The arm and hand of a kit robot are built from one repeated link, six to a robot and 120,000 a year. Measured from the hole at one end, its M3 joints fall at 0, 10, 30, 40, 60 and 70 mm, depending on where it serves, and pupils reuse it in other models on a 10 mm grid. Links lie side by side on lines 10 mm apart, and one end must enter a channel 8.1 mm wide and 1.6 mm deep, which is closed 4.1 mm beyond the middle of the end hole. In the worst place a stalled drive bends the link across its flat face with 190 N mm at a screw hole. The arm should be light, because it is started and stopped quickly.

All the joints fall on a 10 mm pitch within 70 mm, so eight 3.2 mm holes make one link that serves in every place.

The width is 8 mm. It fits the channel, leaves 2 mm between neighbours and keeps 2.4 mm of material beside each hole. With 4 mm beyond the end holes the length is 78 mm.

I choose FR4, 1.6 mm thick, drilled and routed from panels. Beside a hole the section is 4.8 × 1.6 mm, or 2.05 mm³, so 190 N mm gives 93 MPa. The laminate bears several times that and springs back, where a soft steel strip could stay bent. One link weighs under 2 g.

The shape is symmetrical, so it cannot be fitted the wrong way round. The corners have a 0.6 mm radius.

CAD program (build123d, mm):

```python
"""Long strip. The origin is the middle of its underside; the end holes lie at x = -35 and 35."""

from build123d import *

GRID, MARGIN, BOLT_HOLE, BOARD_T = 10, 4, 3.2, 1.6
BASE_ROWS, BASE_COLUMNS, PLATE_R, STRIP_R = 12, 8, 2.5, 0.6
LONG_STRIP, SHORT_STRIP = 8, 5
BREAK_OFF_W, BREAK_OFF_DEPTH, ROUTER_R = 5.5, 0.8, 0.5  # the recess in a board's edge where it hung in its panel
CONTROLLER_SIZE, RECEIVER_SIZE, BUZZER_SIZE, DRIVER_SIZE = (58, 78), (48, 78), (22, 21), (24, 14)
PIN_HOLE = 1
RECEIVER_BREAKS = [("front", 26), ("front", -29), ("right", -12)]
BUZZER_BREAKS = [("front", 0)]
BUZZER_BOLTS = [(-7, -GRID / 2), (-7, GRID / 2)]
SUB = Mode.SUBTRACT


def row(count, pitch=GRID):
    return [(k - (count - 1) / 2) * pitch for k in range(count)]


def span(holes):
    return (holes - 1) * GRID + 2 * MARGIN


def border(size):
    """The row of holes round a kit board, at half the grid."""
    xs, ys = (row(round((side - 2 * MARGIN) / (GRID / 2)) + 1, GRID / 2) for side in size)
    return [(x, y) for x in xs for y in ys if x in (xs[0], xs[-1]) or y in (ys[0], ys[-1])]


FRAMES = {
    "base": ((span(BASE_ROWS), span(BASE_COLUMNS)), PLATE_R, [(x, y) for x in [*row(BASE_ROWS), 0] for y in [*row(BASE_COLUMNS), 0]]),
    "long strip": ((span(LONG_STRIP), span(1)), STRIP_R, [(x, 0) for x in row(LONG_STRIP)]),
    "short strip": ((span(SHORT_STRIP), span(1)), STRIP_R, [(x, 0) for x in row(SHORT_STRIP)]),
    "palm": ((span(2), span(LONG_STRIP)), STRIP_R, [(x, y) for x in row(3, GRID / 2) for y in [*row(LONG_STRIP), 0]]),
    "controller": (CONTROLLER_SIZE, PLATE_R, border(CONTROLLER_SIZE)),
    "receiver": (RECEIVER_SIZE, PLATE_R, border(RECEIVER_SIZE)),
    "buzzer": (BUZZER_SIZE, PLATE_R, BUZZER_BOLTS),
    "driver": (DRIVER_SIZE, STRIP_R, []),
}
BREAK_OFFS = {"receiver": RECEIVER_BREAKS, "buzzer": BUZZER_BREAKS}


def frame_outline(name):
    (w, h), radius, _ = FRAMES[name]
    with BuildSketch() as outline:
        RectangleRounded(w, h, radius)
        for edge, along in BREAK_OFFS.get(name, []):
            with Locations(Location((-w / 2, along), 90) if edge == "front" else Location((along, h / 2))):
                RectangleRounded(BREAK_OFF_W, 2 * BREAK_OFF_DEPTH, ROUTER_R, mode=SUB)
    return outline.sketch


name = "long strip"
pin_holes = ()
other_holes = ((), 0)

with BuildPart() as plate:
    with BuildSketch():
        add(frame_outline(name))
        for places, d in ((FRAMES[name][2], BOLT_HOLE), (pin_holes, PIN_HOLE), other_holes):
            if places:
                with Locations(*places):
                    Circle(d / 2, mode=SUB)
    extrude(amount=BOARD_T)

result = plate.part
```
